- Crossbar on the back of a hanging guide frame. It ties two posts together and, on one frame of each machine, holds a switch that senses the lifting beam.
- Posts: 90 mm square tubes with 12 mm corner radii, centres 185 mm each side of the middle. The bar is welded to their outer faces.
- Switch: M18 × 1, held by two nuts 24 mm across flats, on the middle line and looking inward. It senses steel at up to 8 mm. The beam's lug passes 12 mm inside the posts' outer faces, give or take 2 mm.
- A plastic cable duct with a 2 mm wall is fixed 197 mm to one side by an M6 × 12 screw, in front of a post.
- No load but small parts and the posts' own spread.
- 80 a year, in wet acid air.

The duct's screw sets the thickness. It sits in front of a post, so it may not run through. Of its 12 mm, 2 mm is taken by the duct, and the remaining 10 mm end inside a 12 mm bar without touching the tube.

S235 flat of 40 × 12 mm is wide enough for the switch's nuts, whose corners span 28 mm. I saw it to 434 mm. Each end then laps 77 mm onto its post and stops 1 mm short of the outer corner radius. The first 12 mm of the lap stand over the inner corner radius, so the welds along the bar's two long edges have 65 mm of flat steel each, which is ample for this load. A 4 mm fillet across the end runs 3 mm onto the outer radius, where the tube has fallen away by only 0.4 mm, and the weld fills that.

The switch goes through an 18.5 mm plain hole in the middle. Its two nuts set the gap to the lug, which a tapped hole would do less easily. Bars without a switch are drilled the same, so there is one piece to stock. It is painted with the frame.

The model, in CadQuery:

```python
"""Sensor bar."""

import cadquery as cq

HOOP_Y = 217
HOOP_WIDTH = 40
SENSOR_BAR = 12
SENSOR_HOLE = 18.5
DUCT_Y = 197

result = (
    cq.Workplane("XY")
    .rect(2 * HOOP_Y, HOOP_WIDTH)
    .extrude(SENSOR_BAR)
    .faces(">Z")
    .workplane(origin=(0, 0, 0))
    .hole(SENSOR_HOLE)
    .pushPoints([(DUCT_Y, 0)])
    .hole(6)
)
```
